Design the pressure chamber of an air-over-oil tool release cylinder, 4,000 a year. z = 0 is where the ram's top rests, on the common axis.

A 63 mm ram strokes 13 mm down. A 20 mm plunger enters from above, its tip resting at z = 9.5, and presses the trapped oil to 20 MPa, two million times. At rest a cup must refill the chamber by gravity and bubbles must escape.

The cast aluminium body has a 72 mm bore from z = -28 (corner R5) up to a face at 30.5, with nine M6 threads on an 83 mm circle, the first 35° from +X. Through that face come a 6 mm air passage at (38.5, -14) and an 8 mm air tube at (24, 35), which needs holding down.

At z = 11.7 the cup's 9.2 mm spout enters 6.5 mm deep from -X, and an M8 bleed nipple from +Y through a 9 mm open hole.

Above is air at 0.8 MPa. Its piston descends to z = 43, or 37 outside 94 mm diameter.

A pore in the casting could leak at 20 MPa, so one piece of steel forms the oil bore, its roof and the plunger's guide. It is turned from tempered 42CrMo4, with both bores and the seat in one chucking to keep ram and plunger in line. The oil bore is ground for the ram's seal.

The thinnest wall round the oil is 4.4 mm: 20 × 31.6 / 4.375 = 144 MPa, against a yield of about 650.

Oil lifts the part with 20 × 3,117 = 62 kN, plunger area included. Nine M6 class 12.9 screws at about 11 kN each hold 100 kN. Their 6 mm flange passes the air, and its 5 mm hole traps the tube.

The high-pressure seal's groove ends at z = 6.7, below the resting plunger, so the chamber is open to the cup. The roof rises 1 mm toward the plunger, leading bubbles to the gallery that cup and nipple share.

Between the plunger's oil and air seals, a groove vents round the nipple, so leaking air can't reach the oil.

CAD program (OpenSCAD, mm):

```openscad
// Oil cylinder.

$fn = 192;
eps = 0.01;

STROKE = 13;
PLUNGER_D = 20;
OIL_BORE = 63;
PLAY = 0.05;
LAND_PLAY = 0.3;
TOP_Z = 233;
RISER = [38.5, -14];  // the air passage, up to the room under the air piston
ROOF_Z = 208;
SEAT_D = 72;
PORT_Z = 219.7;
TUBE_AT = [24, 35];
DUCT_D = 6;
SPIGOT_H = 5.5;
CYLINDER_H = 43;
CYLINDER_BOSS = 44;
CYLINDER_FLANGE = 93;
CYLINDER_FLANGE_H = 6;
ROOF_R = 3;
RUN_OUT = 4;
CYLINDER_PCD = 83;
CYLINDER_SCREWS = 9;
CYLINDER_TURN = 35;
CYLINDER_HOLE = 6.6;
// grooves: diameter, z, width
CYLINDER_OUTSIDE = [[70, 5.5, 20.3], [68.8, 27, 2.65]];  // waist, open to the air at the bleed nipple; O-ring
CYLINDER_INSIDE = [[27.5, 3.5, 3.2], [24, 9.2, 5], [26, 15.7, 6], [23, 23.2, 2.5], [23, 27.2, 5.8], [26, 35, 6]];  // high pressure (ISO 7425-2), gallery, oil seal, vent, band, air seal
OIL_PORT = 5;
SPOUT_SEAT = 9.5;
SPOUT_MOUTH = 13;
SPOUT_DEPTH = 7;
VENT_D = 2.5;
BLEED_D = 3;
BLEED_DEPTH = 11;
TUBE_CAP = 5;
SPIGOT_Z = TOP_Z + SPIGOT_H;
CYLINDER_FLANGE_Z = SPIGOT_Z - ROOF_Z;
HEAD_H = 15;
FLOOR_Z = ROOF_Z - HEAD_H - STROKE;

// A solid of revolution about z through [diameter, z] points.
module turned(points)
    rotate_extrude()
        polygon([for (p = points) [p[0] / 2, p[1]]]);

module ring(d1, z, width, d2)
    turned([[d1, z], [d2, z], [d2, z + width], [d1, z + width]]);

// The room of a hole from above its mouth, in [diameter, depth] steps, with the drill's point.
// Half a facet of turn puts flats, not corners, against the sides of the grooves.
module drilled(at, turn, steps, above = 1) {
    last = steps[len(steps) - 1];
    wall = [for (i = [0 : len(steps) - 1], end = [0, 1])
        [steps[i][0], end == 1 ? steps[i][1] : i == 0 ? -above : steps[i - 1][1]]];
    translate(at) rotate(turn) rotate([0, 0, 180 / $fn])
        turned(concat([[0, -above]], wall, [[0, last[1] + 0.3 * last[0]]]));
}

// An upright hole through the flange.
module flange_hole(d)
    translate([0, 0, CYLINDER_FLANGE_Z - eps])
        cylinder(d = d, h = CYLINDER_FLANGE_H + 2 * eps);

SKIRT_Z = FLOOR_Z + 1 - ROOF_Z;
// The section runs up the outside, then down the plunger's bore and the oil room.
CYLINDER = [
    [SEAT_D - 6, SKIRT_Z],
    [SEAT_D - PLAY, SKIRT_Z + 4],
    [SEAT_D - PLAY, CYLINDER_FLANGE_Z],
    [CYLINDER_FLANGE, CYLINDER_FLANGE_Z],
    [CYLINDER_FLANGE, CYLINDER_FLANGE_Z + CYLINDER_FLANGE_H],
    [CYLINDER_BOSS + 4, CYLINDER_FLANGE_Z + CYLINDER_FLANGE_H],
    [CYLINDER_BOSS, CYLINDER_H]
];
OIL_ROOM = concat(
    [[PLUNGER_D + 2, 1],  // the roof rises, so that air leaves by the plunger's bore and the gallery
     [OIL_BORE - 11, 0]],
    [for (a = [90 : -5 : 0])
        [OIL_BORE + 0.2 - 2 * ROOF_R * (1 - cos(a)), ROOF_R * (sin(a) - 1)]],
    [[OIL_BORE + 0.2, -RUN_OUT],
     [OIL_BORE, -RUN_OUT - 0.6],
     [OIL_BORE, SKIRT_Z + 1.6],
     [OIL_BORE + 1.2, SKIRT_Z]]
);
PLUNGER_BORE = [
    [PLUNGER_D + 1.5, CYLINDER_H],
    [PLUNGER_D + LAND_PLAY, CYLINDER_H - 1],
    [PLUNGER_D + LAND_PLAY, CYLINDER_INSIDE[0][1] + 1],
    [PLUNGER_D + 2, CYLINDER_INSIDE[0][1] + 1]
];
GALLERY_Z = PORT_Z - ROOF_Z;
VENT_Z = CYLINDER_INSIDE[3][1] + VENT_D / 2;
RADIAL_L = (SEAT_D - PLUNGER_D) / 2 - 1;  // of the drillings to the gallery and the vent

port = [-SEAT_D / 2, 0, GALLERY_Z];
bleed = [0, SEAT_D / 2, GALLERY_Z];
inward_x = [0, 90, 0];
inward_y = [90, 0, 0];

difference() {
    turned(concat(CYLINDER, PLUNGER_BORE, OIL_ROOM));

    for (g = CYLINDER_OUTSIDE) ring(g[0], g[1], g[2], SEAT_D);
    for (g = CYLINDER_INSIDE) ring(g[0], g[1], g[2], 0);

    // oil port with the spout's seat and mouth
    drilled(port, inward_x, [[SPOUT_SEAT, SPOUT_DEPTH]]);
    drilled(port, inward_x, [[OIL_PORT, RADIAL_L]]);
    translate(port) rotate(inward_x)
        cylinder(d1 = SPOUT_MOUTH, d2 = 0, h = SPOUT_MOUTH / 2);

    // bleed nipple and vent
    drilled(bleed, inward_y, [[8, BLEED_DEPTH - 2], [6.8, BLEED_DEPTH]]);
    drilled(bleed, inward_y, [[BLEED_D, RADIAL_L]]);
    drilled([0, SEAT_D / 2, VENT_Z], inward_y, [[VENT_D, RADIAL_L]]);

    // screws, the air passage, air to the tube
    for (i = [0 : CYLINDER_SCREWS - 1])
        rotate([0, 0, CYLINDER_TURN + i * 360 / CYLINDER_SCREWS])
            translate([CYLINDER_PCD / 2, 0, 0]) flange_hole(CYLINDER_HOLE);
    translate(RISER) flange_hole(DUCT_D);
    translate(TUBE_AT) flange_hole(TUBE_CAP);
}
```
